The underside of a service robot's oval head is one shell, which meets an upper shell 425 mm wide at a level joint. From the neck's axis in that joint plane, four M4 screws come up from below, through this shell and a 3 mm metal plate, into the upper shell: 185 mm to each side and 48 mm ahead, and 175 mm to each side and 61 mm behind. Two 50 mm loudspeakers on the plate face down, 105 mm to each side and 20 mm behind. During assembly the shell is lowered over the neck's 84 mm flange. A separate face closes the front. The head does not move and carries only itself and a visitor's hand. 300 are made each year.

Screw posts, speaker grilles and a curved skin in one piece call for moulding; a formed shell would need posts bonded in and every hole drilled. ABS, 2.5 mm thick, takes paint well.

- Each screw sits at the top of a well, 9 mm across at its seat, inside a post that starts at 13 mm. The seat is 2.5 mm thick and lies in the joint plane, so the screw clamps shell, plate and upper shell directly.
- Under each loudspeaker are 21 holes at a 10 mm pitch, each a little over 6 mm across.
- The neck opening is at least 86 mm across, which passes the 84 mm flange.

Posts, wells and holes widen downward or carry draft, so the mould opens straight up and down. A band 12 mm high and 0.6 mm proud runs under the joint, along the sides and round the back.

The part in build123d (millimetres):

```python
"""Lower head shell.

The origin lies on the floor under the robot, 20 mm behind the neck's axis. The joint plane is at Z = 1027, and the robot faces -Y.
"""

import math
from functools import cache
from build123d import *

HEAD_WALL = 2.5  # moulded shells
HEAD_Z, FACE_Y, FACE_R = 1027, -157, 700  # parting of the head, front of the face, radius of the face in plan
HEAD = [
    (FACE_Y, 70, -20, 25, 2.4, 2.25, 0, 1), (FACE_Y, 125, -39, 46, 2.4, 2.25, 0, 1), (FACE_Y, 160, -53, 61, 2.4, 2.25, 0, 1),
    (FACE_Y, 175, -63, 71, 2.4, 2.25, 0, 1), (FACE_Y, 184, -70, 78, 2.4, 2.25, 0, 1), (-149, 188, -74, 81, 2.4, 2.25, 0, 1),
    (-125, 192, -82, 83, 2.4, 2.2, 0, 0.8), (-85, 200, -91, 82, 2.35, 2.1, 0, 0.35), (-35, 212, -96, 79, 2.3, 2.1, 0, 0),
    (20, 215, -90, 74, 2.2, 2.15, 0, 0), (70, 185, -70, 63, 2.1, 2.1, 0, 0), (105, 109, -42, 39, 2, 2, 0, 0), (110, 16, -7, 7, 2, 2, 0, 0)]
RIM_DEPTH = 9
SEAM_BAND_Y, SEAM_BAND_H, SEAM_BAND_T = -100, 12, 0.6  # the raised band under the head's parting starts here, and runs round the back
NECK_Y = -20


def cos(degrees):
    return math.cos(math.radians(degrees))


def sin(degrees):
    return math.sin(math.radians(degrees))


def tan(degrees):
    return math.tan(math.radians(degrees))


HEAD_FRAME = Plane((0, 0, HEAD_Z), (-1, 0, 0), (0, 1, 0))
NECK_HOLE = 92
CLEAR = {3: 3.4, 4: 4.5, 5: 5.5, 6: 6.6, 8: 9}  # ISO 273 clearance holes
INSERT_HOLE = 5
HEAD_PLATE_T = 3
HEAD_BOSS_D = 9.6
HEAD_PILOT = INSERT_HOLE + 0.12
HEAD_SCREWS = [(side * x, y) for side in (-1, 1) for x, y in ((185, -68), (175, 41))]
SPEAKER_X = 105
SPEAKER_Y = 0
SPEAKER_D = 50
GRILLE_D, GRILLE_PITCH, GRILLE_ROWS = 6, 10, 5


def blend(rows, t):
    """The row at t on the cubic B-spline that the rows control; it starts on the first row and ends on the last."""
    ends = [[2 * a - b for a, b in zip(rows[i], rows[j])] for i, j in ((0, 1), (-1, -2))]
    padded = [ends[0], *rows, ends[1]]
    k = min(max(int(t), 0), len(rows) - 2)
    f = t - k
    weights = ((1 - f) ** 3, 3 * f**3 - 6 * f * f + 4, -3 * f**3 + 3 * f * f + 3 * f + 1, f**3)
    return [sum(w * v for w, v in zip(weights, column)) / 6 for column in zip(*padded[k:k + 4])]


def skin_point(rows, t, turn):
    """A point of the section at t, which is two halves of superellipses."""
    level, half, front, rear, full_front, full_rear, widest, *bow = blend(rows, t)
    across, along = cos(turn), sin(turn) * (rear - front) / 2
    full, depth = (full_rear, rear - widest) if along > 0 else (full_front, widest - front)
    reach = (abs(across) ** full + abs(along / depth) ** full) ** (-1 / full)
    x = half * reach * across
    return Vector(x, widest + reach * along, level + sum(bow) * (FACE_R - math.sqrt(FACE_R**2 - x**2)))


def skin_normal(rows, t, turn):
    around = skin_point(rows, t, turn + 0.05) - skin_point(rows, t, turn - 0.05)
    return around.cross(skin_point(rows, t + 0.001, turn) - skin_point(rows, t - 0.001, turn)).normalized()


def hull(rows, out, around, between):
    """The solid lofted through the rows, grown by out along its normals."""
    rings, last = [], (len(rows) - 1) * between
    turns = [270 + 360 * k / around for k in range(around)]
    for i in range(last + 1):
        points = [skin_point(rows, i / between, a) + skin_normal(rows, i / between, a) * out for a in turns]
        if i in (0, last):
            points = [Vector(p.X, p.Y, points[0].Z) for p in points]
        rings.append(Wire([Edge.make_spline(points, periodic=True, parameters=list(range(around + 1)))]))
    return Solid.make_loft(rings)


@cache
def head(out=0):
    return hull(HEAD, out, 36, 3).transform_shape(HEAD_FRAME.reverse_transform)


def behind_face(depth):
    """All that lies more than depth behind the face."""
    return Solid.make_cylinder(FACE_R - depth, 400, Plane((0, FACE_Y + FACE_R, HEAD_Z - 200), (0, 1, 0), (0, 0, 1)))


def head_side(way):
    """All that lies above (1) or below (-1) the head's parting."""
    return Solid.make_box(600, 600, 200, Plane((-300, -300, HEAD_Z + (way - 1) * 100)))


def head_cones(places, d, start, end, draft=1):
    """Drafted pins that grow from d at start toward end; both are measured from the parting."""
    way = math.copysign(1, end - start)
    return [Solid.make_cone(d / 2, d / 2 + abs(end - start) * tan(draft), abs(end - start), Plane((x, y, HEAD_Z + start), z_dir=(0, 0, way))) for x, y in places]


def head_features(way):
    """A half shell's bosses, and the holes that its cavity forms."""
    if way > 0:
        return [boss - pilot for boss, pilot in zip(head_cones(HEAD_SCREWS, HEAD_BOSS_D, HEAD_PLATE_T, 60, 0.5), head_cones(HEAD_SCREWS, HEAD_PILOT, 0, 61, -0.5))], []
    rows = [(k - GRILLE_ROWS // 2) * GRILLE_PITCH for k in range(GRILLE_ROWS)]
    sound = [(side * SPEAKER_X + dx, SPEAKER_Y + dy) for side in (-1, 1) for dx in rows for dy in rows if math.hypot(dx, dy) < SPEAKER_D / 2]
    wells = head_cones(HEAD_SCREWS, 9, -HEAD_WALL, -110) + head_cones(HEAD_SCREWS, CLEAR[4], 1, -4, 3)
    wells += head_cones(sound, GRILLE_D, -65, -100)
    return head_cones(HEAD_SCREWS, 13, 0, -75), wells + head_cones([(0, NECK_Y)], NECK_HOLE - 6, -70, -110, 3)


@cache
def seam_band():
    outside, inside = head(SEAM_BAND_T), head(-HEAD_WALL / 2)
    with BuildPart() as part:
        with Locations((0, SEAM_BAND_Y, HEAD_Z)):
            Box(600, 300, SEAM_BAND_H, align=(Align.CENTER, Align.MIN, Align.MAX))
        add(outside, mode=Mode.INTERSECT)
        add(inside, mode=Mode.SUBTRACT)
    return part.part


def head_shell(way):
    (bosses, wells), band = head_features(way), seam_band()
    with BuildPart() as room:
        add(head(-HEAD_WALL))
        add(bosses, mode=Mode.SUBTRACT)
    with BuildPart() as part:
        add(head())
        add(head_side(way), mode=Mode.INTERSECT)
        add(behind_face(RIM_DEPTH + 0.2), mode=Mode.INTERSECT)
        add(room.part, mode=Mode.SUBTRACT)
        if way < 0:
            add(band)
        for well in wells:
            add(well, mode=Mode.SUBTRACT)
    return part.part


@cache
def make_lower_head_shell():
    return head_shell(-1)


result = make_lower_head_shell()
```
